- Two of these stand side by side under a shelf outside a trailer's rail and carry a pivot of the tipping body.
- Datum: outer face of the rail's web (y = 0) and top of the rail (z = 0). Rail and shelf are S355.
- Rail flanges reach out to y = 72. Free height between them: z = −250 to −15.
- The shelf's underside is at z = 0. Its outer edge is folded down, with the inner face at y = 352, inside radius 25, lower end at z = −100.
- Load: 68 kN down on each gusset at y = 217.
- A 19.05 mm locking pin slides through at y = 294.4, z = −45.6.
- Tractor tyres move below; stay above z = −265.
- A fender's rubber lies between, from y = 102 outward. Its top face rises from z = −227 there to −183 at y = 352; stay clear of it.
- Four a trailer, 1,200 a year.

The load stands 217 out from the web, so the root carries 68 kN × 217 = 14.8 kNm. I use 10 mm S355 plate. The edge on the web is 205 long; if it took everything without help from the flanges, the stress would be 14.8e6 / (10 × 205² / 6) = 211 MPa, which S355 stands.

The gusset fills the height between the flanges at the rail. Outside them its lower edge rises, slightly hollow, to the end of the shelf's lip, since the moment fades outward. The hollow keeps it about 4 mm clear of the fender's rubber. Corners are clipped where the rail's own welds run, and the outer top corner is cut by 28 to clear the shelf's bend.

The locking pin gets a 19.5 hole. Every gusset has it, so one part serves left and right. All of this is a flat outline for the laser, with welds to web, flange and shelf, and paint afterwards.

The part in FreeCAD (millimetres):

```python
"""Short gusset, drawn where it stands on the trailer: y from the trailer's middle, z from the ground.

The brief's datum is at y = 553 (WEB_OUT), z = 1485 (RAIL_TOP). x = 0 is the middle of the plate.
"""

import FreeCAD as App
import Part
from FreeCAD import Vector
from math import cos, radians, sin

PLATE = 6
THICK = 10
FLANGE_T = 15
RAIL_Y = 550
FLANGE_W = 150
RAIL_TOP = 1485
NECK_Z = 1220
WEB_OUT = RAIL_Y + PLATE / 2
WEB_TOP = RAIL_TOP - FLANGE_T
FLANGE_OUT = RAIL_Y + FLANGE_W / 2
PIVOT_Y = 770
SHELF_END = 915
SHELF_LIP = 1385
SHAFT_Z = 1550
LOCK_R = 135
LOCK_ANGLE = 35
LOCK_HOLE = 19.5


def polar(point, length, angle):
    return point[0] + length * cos(radians(angle)), point[1] + length * sin(radians(angle))


LOCK_AT = polar((0, 0), LOCK_R, LOCK_ANGLE - 90)
LOCK_Y, LOCK_Z = PIVOT_Y + LOCK_AT[0], SHAFT_Z + LOCK_AT[1]
bow = 10

low, lip = NECK_Z + FLANGE_T, SHELF_END - THICK
x = -THICK / 2

arc_start = Vector(x, FLANGE_OUT - 10, low)
arc_end = Vector(x, lip - 20, SHELF_LIP)
chord = arc_end - arc_start
arc_mid = (arc_start + arc_end) * 0.5 + Vector(0, -chord.z, chord.y) * (bow / chord.Length)
arc = Part.Arc(arc_start, arc_mid, arc_end).toShape()

sides = Part.makePolygon([
    arc_end,
    Vector(x, lip, SHELF_LIP),
    Vector(x, lip, RAIL_TOP - 28),
    Vector(x, lip - 28, RAIL_TOP),
    Vector(x, FLANGE_OUT + 15, RAIL_TOP),
    Vector(x, FLANGE_OUT + 2, WEB_TOP - 2),
    Vector(x, WEB_OUT + 15, WEB_TOP - 2),
    Vector(x, WEB_OUT, WEB_TOP - 15),
    Vector(x, WEB_OUT, low + 15),
    Vector(x, WEB_OUT + 15, low),
    arc_start,
])

gusset = Part.Face(Part.Wire([arc] + sides.Edges)).extrude(Vector(THICK, 0, 0))
lock_hole = Part.makeCylinder(LOCK_HOLE / 2, THICK, Vector(x, LOCK_Y, LOCK_Z), Vector(1, 0, 0))
gusset = gusset.cut(lock_hole)

result = gusset
Part.show(result)
```
